This part closes the far end of a trunking length, anchors its five bars, and must stop anyone laying the length in upside down.

Datum: centre of the next joint, bar mid-height, y into the length. The housing starts at y = 51; inside it is 50 high and 138.4 wide. Bars 7 x 30 on edge, at x = 0, ±26, ±52, are laid in from above and run out to y = 10. Each has a crosswise pin, 4 x 12, at y = 132.5. A fault pushes a bar sideways with 0.7 kN.

M6 cover screws pass at x = ±40, y = 102. Keys rise 3.4 mm through floor windows, 11 x 23, at x = ±40, y = 73.5.

At the joint an earth bracket stands at x = 56 to 73, out to y = 46, its top 27 up. Contact plates reach 17 up. Beyond y = 34 the joint block ends at x = -67.1. The joint's tray has its floor 29.5 below the datum; foam, 3 mm thick and squeezed to 2.1, seals this part's end wall to it. A gasketed cover closes the joint from above.

690 V, bars up to 130 °C, IP54. 10,000 a year.

Live bars at up to 130 °C rest in this part, and it needs slots, tubes and hoods in one piece. So it is moulded in flame-retardant PA6 with 30% glass, with all slots open upward along the mould's draw.

The coding is a rib 3.4 mm thick at x = -70.5, from the end wall to y = 34 and up to 25 mm. Right way up, it passes outside the joint block. Turned over, it comes down on the earth bracket 25 + 27 = 52 mm too high, with the bars still 52 - 15 - 17 = 20 mm above the contact plates.

Two combs, 3 mm thick and 7 apart, leave a 4 mm groove at their roots. It traps each bar's pin, so the bar can grow only away from this end. Their slots are 7.2 mm wide at the floor.

Tubes of 10.6 mm outside keep the cover screws away from live parts. Hoods close the key windows. A wall across the end closes the housing but for five slots, open above and 13.4 mm wide at the floor, which leave (13.4 - 7) / 2 = 3.2 mm of air on each side of a bar. So the wall alone does not give IP54: that holds only with the joint made, the foam squeezed against its tray and its gasketed cover screwed on.

CAD program (CadQuery, mm):

```python
"""Coded end support."""

import math
import cadquery as cq

DRAFT = 0.6
ROOT_R = 0.6  # at the roots of ribs and bosses
JOINT_GAP = 51  # joint centre to the end of the housing
HOUSING_H = 59
HOUSING_T = 1
PANEL_DEPTH = 3.5
COVER_SCREW_X = 40
COVER_SCREW_Y = 102
KEY_WINDOW, KEY_WINDOW_Y = (11, 23), 73.5  # takes the keys of the joint covers
INSIDE = HOUSING_H / 2 - PANEL_DEPTH - HOUSING_T
TRAY_T = 1
KEY_H = 4.5
BAR_Z = TRAY_T + HOUSING_H / 2
PITCH = 26
POLES = [k * PITCH for k in (-2, -1, 0, 1, 2)]  # L3, L2, L1, N, PE
BETWEEN = [x + PITCH / 2 for x in POLES[:-1]]
BAR_T, BAR_H, BAR_R = 7, 30, 1.5
BAR_START = 84
ANCHOR_Y = 132.5
ANCHOR_D = 4
SUPPORT_W, SUPPORT_T, SLOT_PLAY = 138.2, 2, 0.2
COMB_T = 3
END_L, END_COMBS = 139, (ANCHOR_Y - 3.5, ANCHOR_Y + 3.5)
TUBE_D, TUBE_BORE = 10.6, 6.4  # round the cover screws
MOUTH_X, MOUTH_TOP, MOUTH_T, MOUTH_BEAD_X, MOUTH_BEAD_D = 82.5, 25, 3.4, 66.5, 4.4
MOUTH_TAB_X, MOUTH_TAB_W, MOUTH_TAB_H, MOUTH_NIB_W = 78.5, 6, 3.5, 8
MOUTH_SEAL_W = 3
MOUTH_SQUEEZE = 0.3
MOUTH_SOLE = TRAY_T + MOUTH_SEAL_W * (1 - MOUTH_SQUEEZE)
CODING_X, CODING_Y = -70.5, 34
CONTACT_T = 3


def flat(z, up=1):
    return cq.Plane(origin=(0, 0, z), xDir=(1, 0, 0), normal=(0, 0, up))


def grown(size, by):
    return (size[0] + 2 * by, size[1] + 2 * by)


def lean(height, draft=DRAFT):
    return height * math.tan(math.radians(draft))


def both_sides(x, y=0):
    return [(-x, y), (x, y)]


def prisms(size, places, z0, z1, draft=0, r=0):
    """A boss or pocket at each place, round or rectangular, that narrows from z0 to z1."""
    up = 1 if z1 > z0 else -1
    plan = cq.Sketch().push([(x, up * y) for x, y in places])
    if not isinstance(size, tuple):
        plan = plan.circle(size / 2)
    else:
        plan = plan.rect(*size)
    if r:
        plan = plan.reset().vertices().fillet(r)
    return cq.Workplane(flat(z0, up)).placeSketch(plan.reset()).extrude(abs(z1 - z0), taper=draft)


def creases(body):
    """The sharp inside edges of what is built so far."""
    solid = body.solids().val()
    inside = []
    for edge in solid.Edges():
        middle = edge.positionAt(0.5)
        normals = [face.normalAt(middle) for face in edge.ancestors(solid, "Face").Faces()]
        a, b = normals[0], normals[-1]
        # Beside an inside edge, a step out of one face and into the other ends in material.
        if a.cross(b).Length > 0.3 and solid.isInside(middle + (a - b) * 0.1):
            inside.append(edge)
    return inside


def comb_slots(body, y, length, top, width=BAR_T, r=BAR_R):
    """Five slots that open upward, with the bars' lower edges on their floors."""
    depth = top + BAR_H / 2
    low = (width + SLOT_PLAY) / 2
    high = low + lean(depth)
    points = [(-low, -BAR_H / 2), (low, -BAR_H / 2), (high, top), (-high, top), (-low, -BAR_H / 2)]
    slot = cq.Sketch().polygon(points).vertices("<Y").fillet(r).reset()
    for x in POLES:
        body = body.cut(cq.Workplane("XZ", origin=(x, y, 0)).placeSketch(slot).extrude(length / 2, both=True))
    return body


def end_support(ribs, rib_places, rib_top):
    floor, top, mouth_y = SUPPORT_T - INSIDE, INSIDE - SUPPORT_T, JOINT_GAP - MOUTH_T / 2
    deck, deck_at = (SUPPORT_W, END_L - mouth_y), [(0, (END_L + mouth_y) / 2)]
    tubes, hoods = both_sides(COVER_SCREW_X, COVER_SCREW_Y), both_sides(COVER_SCREW_X, KEY_WINDOW_Y)
    support = prisms(grown(deck, COMB_T + 1), deck_at, -INSIDE, floor)
    for y, height in zip(END_COMBS, (top, ANCHOR_D)):
        support = support.union(prisms((SUPPORT_W + 2, COMB_T), [(0, y)], floor, height, DRAFT))
    side_walls = both_sides(SUPPORT_W / 2, (END_COMBS[0] + BAR_START) / 2)
    support = (
        support
        .union(prisms((2 * COMB_T, END_COMBS[0] - BAR_START), side_walls, floor, top, DRAFT))
        .intersect(prisms(deck, deck_at, -INSIDE, INSIDE, DRAFT))
        # The mouth closes the end of the housing.
        .union(prisms((2 * MOUTH_X, MOUTH_T), [(0, mouth_y)], -INSIDE, MOUTH_TOP, DRAFT, ROOT_R + 0.2))
        .union(prisms(TUBE_D, tubes, floor, INSIDE, DRAFT))
        .union(prisms(grown(KEY_WINDOW, SUPPORT_T), hoods, floor, floor + KEY_H, DRAFT))
    )
    support = support.newObject(creases(support)).fillet(ROOT_R)
    support = (
        support
        .union(prisms(ribs, rib_places, -INSIDE, rib_top, DRAFT))
        .cut(prisms(KEY_WINDOW, hoods, -INSIDE, KEY_H - INSIDE, DRAFT, ROOT_R))
        # A round bead flanks the joint block on each side, and a tab closes each upper corner of the housing.
        .union(prisms(MOUTH_BEAD_D, both_sides(MOUTH_BEAD_X, JOINT_GAP - MOUTH_BEAD_D / 2 - SLOT_PLAY), -INSIDE, MOUTH_TOP, DRAFT))
        .union(prisms((MOUTH_TAB_W, SUPPORT_T), both_sides(MOUTH_TAB_X, mouth_y), MOUTH_TOP, MOUTH_TOP + MOUTH_TAB_H, DRAFT, ROOT_R))
        # A nib on each tooth covers the edge of the upper face, and a sole carries the mouth's seal.
        .union(prisms((MOUTH_NIB_W, SUPPORT_T), [(x, mouth_y) for x in BETWEEN], MOUTH_TOP, MOUTH_TOP + HOUSING_T, DRAFT, ROOT_R))
        .union(prisms((2 * MOUTH_X, MOUTH_T), [(0, mouth_y)], -INSIDE, MOUTH_SOLE - BAR_Z, DRAFT, ROOT_R + 0.2))
        .cut(prisms(TUBE_BORE + 2 * lean(2 * INSIDE), tubes, -INSIDE, INSIDE, DRAFT))
    )
    support = comb_slots(support, mouth_y, 2 * MOUTH_T, MOUTH_TOP, BAR_T + 2 * CONTACT_T + SLOT_PLAY, SLOT_PLAY)
    return comb_slots(support, ANCHOR_Y, 5 * COMB_T, top)


# If the length is laid in upside down, its rib lands on the next joint's earth bracket before the bars meet.
end = JOINT_GAP - MOUTH_T / 2

result = end_support((MOUTH_T, end - CODING_Y), [(CODING_X, (end + CODING_Y) / 2)], MOUTH_TOP)
```
